Please design the fin that passes heat from three flat tubes to the air in a 475 W fan heater. There are 44 in each heater, so 880,000 a year.

Take the middle tube's axis as datum. The tubes are aluminium, 6.4 mm thick and 19 mm wide, with the 19 mm side along the airflow. Their axes are 16.5 mm apart, across the flow. The fins are pushed on one after another from the tube ends and must then hold themselves, evenly spaced, with good thermal contact. End ribs 65.2 mm apart enclose the stack, 8.25 mm to either side of each tube axis.

The duct is 72 mm wide across the three tubes. On the fan side, a flat thermal cut-out 16 mm across presses on the fin edges, 12.5 mm from the tube axes. The heat source inside the tubes limits itself at 190 °C.

Each fin takes 475 / (44 × 3) = 3.6 W from each tube, so the joint to the tube matters most. I stamp the fin from 0.3 mm aluminium 3003-H14, which conducts well and takes the tight bends.

At each tube, two tongues 16 mm wide are bent up from the opening. Stamped upright, they would stand 6.36 mm apart, only 0.04 less than the tube's thickness. The stamped gap and the tube together vary by more than that, so some fins would sit loose. So I stop the bend 13° short of upright, which leaves the tips 5.9 mm apart. The fins go on flat side first; the tube then irons the tongues 0.5 mm open, until they stand upright, and they grip it. Slots at both ends free the tongues and make the opening 19.4 long, which clears the 19 mm tube.

The tongues are also the spacers. Ironed upright, they are 1.58 mm high, and their tips meet the bend of the next fin at 1.5 mm pitch. The stack of plates is 43 × 1.5 + 0.3 = 64.8 mm, inside the 65.2 available; the last tongues pass beside the ribs.

The outline is 70 x 25 mm. That leaves 1 mm to each duct wall and puts the edge at 12.5 mm for the cut-out.

The model, in FreeCAD:

```python
"""Fin."""

import math

import FreeCAD as App
import Part
from FreeCAD import Vector

TUBE_XS = (-16.5, 0, 16.5)
FIN = (25, 70)
FIN_T = 0.3
JAW_L = 16
JAW_H = 1.58
JAW_GAP = 6.36
JAW_LEAN = 13  # degrees short of upright as stamped; the tube irons the tongues to JAW_H and JAW_GAP
FIN_HOLE = (19.4, 8)
CORNER_R = 0.5


def plate(length, width, x=0, y=0):
    """A block as thick as the fin, centred on (x, y)."""
    return Part.makeBox(length, width, FIN_T, Vector(x - length / 2, y - width / 2, 0))


root = JAW_GAP / 2 + 2 * FIN_T


def bend(radius, angle):
    """A point on the bend between the fin and a tongue."""
    a = math.radians(angle)
    return Vector(-JAW_L / 2, root + radius * math.cos(a), 2 * FIN_T + radius * math.sin(a))


# two tongues grip each tube and reach the heel of the next fin's
# they lean in, 5.9 apart at the tips; the shorter bend leaves more of the strip straight
lean = math.radians(JAW_LEAN)
bend_end = 180 + JAW_LEAN
straight = JAW_H - 2 * FIN_T + 1.5 * FIN_T * lean
rise = Vector(0, -straight * math.sin(lean), straight * math.cos(lean))
outer_top = bend(2 * FIN_T, bend_end) + rise
inner_top = bend(FIN_T, bend_end) + rise
profile = Part.Wire([
    Part.Arc(bend(2 * FIN_T, 270), bend(2 * FIN_T, 225), bend(2 * FIN_T, bend_end)).toShape(),
    Part.LineSegment(bend(2 * FIN_T, bend_end), outer_top).toShape(),
    Part.LineSegment(outer_top, inner_top).toShape(),
    Part.LineSegment(inner_top, bend(FIN_T, bend_end)).toShape(),
    Part.Arc(bend(FIN_T, bend_end), bend(FIN_T, 225), bend(FIN_T, 270)).toShape(),
    Part.LineSegment(bend(FIN_T, 270), bend(2 * FIN_T, 270)).toShape(),
])
jaw = Part.Face(profile).extrude(Vector(JAW_L, 0, 0))
jaws = [jaw, jaw.mirror(Vector(0, 0, 0), Vector(0, 1, 0))]

fin = plate(*FIN)
corners = [e for e in fin.Edges if e.BoundBox.ZLength > FIN_T / 2]
fin = fin.makeFillet(CORNER_R, corners)

slot = (FIN_HOLE[0] - JAW_L) / 2
for y in TUBE_XS:
    fin = fin.cut(plate(FIN_HOLE[0], 2 * root, 0, y))
    for side in (-1, 1):
        fin = fin.cut(plate(slot, FIN_HOLE[1], side * (JAW_L + slot) / 2, y))

tongues = [j.translated(Vector(0, y, 0)) for y in TUBE_XS for j in jaws]
result = fin.multiFuse(tongues).removeSplitter()
Part.show(result)
```
